- Shades a camera housing on an outdoor robot, so that the sun doesn't heat the camera directly.
- Datum: the middle of the housing's length, on the axis of its round top; x along the housing, z up.
- The top has a radius of 73 mm. A rib 22 mm wide runs along its crown, raised to 74.5.
- End plates stand 233 mm apart, with a radius of 76; the shield should be flush with them.
- M4 threads in the rib at x = ±100, -12 and 48. At x = 0 a 12 mm thread takes a plug or a lamp's lead.
- On the +y side a round hub, 62 mm across, is centred at x = 0, z = -18, and lies against the housing.
- Rain, wind of 20 m/s.
- 120 a year.

Shade works best with air beneath it. The shield rests only on the rib, so a 1.5 mm gap stays open over the rest of the round top.

Between the rib at 74.5 mm and the end plates at 76 there is room for 1.5 mm of sheet. It is 5052, cut flat with all its holes and then rolled, which needs no tool. White powder reflects the sun.

The arc covers 174 degrees. It stops 3 degrees short of level on each side, so the shield drops on from above without being sprung open. At 230 mm long it leaves 1.5 mm to each end plate.

The hub would foul one lower edge. A 65 mm circle, cut round the hub's centre, leaves a shallow notch there with 1.5 mm of clearance.

Four 4.5 mm holes and one of 13 mm lie along the crown. With them the same piece fits a housing with or without a lamp.

CAD program (CadQuery, mm):

```python
"""Sunshield. The origin is level with the hub's centre, 18 mm below the brief's datum."""

from math import cos, radians, sin
import cadquery as cq

CLEAR = {2.5: 2.9, 3: 3.4, 4: 4.5, 5: 5.5, 6: 6.6, 8: 9}  # ISO 273 clearance holes
CROWN_R = 76
CROWN_Z = 18
TUBE_L = 115
SHIELD_T = 1.5
SHIELD_ARC = 174
SHIELD_SCREW_X = 100
HUB_FLANGE_D = 62
LAMP_HOLE = 12
LAMP_SCREW_X = (-12, 48)

SIDES = (1, -1)
SHIELD_SCREWS = [(e * SHIELD_SCREW_X, 0) for e in SIDES]
CROWN = (0, 0, CROWN_Z + CROWN_R)
LAMP_HOLES = [(x, 0) for x in LAMP_SCREW_X]

inner_r = CROWN_R - SHIELD_T
start = radians(90 - SHIELD_ARC / 2)
c, s = cos(start), sin(start)

shield = (
    cq.Workplane("YZ", origin=(-TUBE_L, 0, CROWN_Z))
    .moveTo(inner_r * c, inner_r * s)
    .lineTo(CROWN_R * c, CROWN_R * s)
    .threePointArc((0, CROWN_R), (-CROWN_R * c, CROWN_R * s))
    .lineTo(-inner_r * c, inner_r * s)
    .threePointArc((0, inner_r), (inner_r * c, inner_r * s))
    .close()
    .extrude(2 * TUBE_L)
)

hub_clearance = (
    cq.Workplane("XZ", origin=(0, CROWN_R, 0))
    .circle((HUB_FLANGE_D + 3) / 2)
    .extrude(10)
)
shield = shield.cut(hub_clearance)  # clears the tilt hub

screw_holes = (
    cq.Workplane("XY", origin=CROWN)
    .pushPoints(SHIELD_SCREWS + LAMP_HOLES)
    .circle(CLEAR[4] / 2)
    .extrude(-5)
)
lamp_hole = cq.Workplane("XY", origin=CROWN).circle((LAMP_HOLE + 1) / 2).extrude(-5)
shield = shield.cut(screw_holes).cut(lamp_hole)

result = shield
```
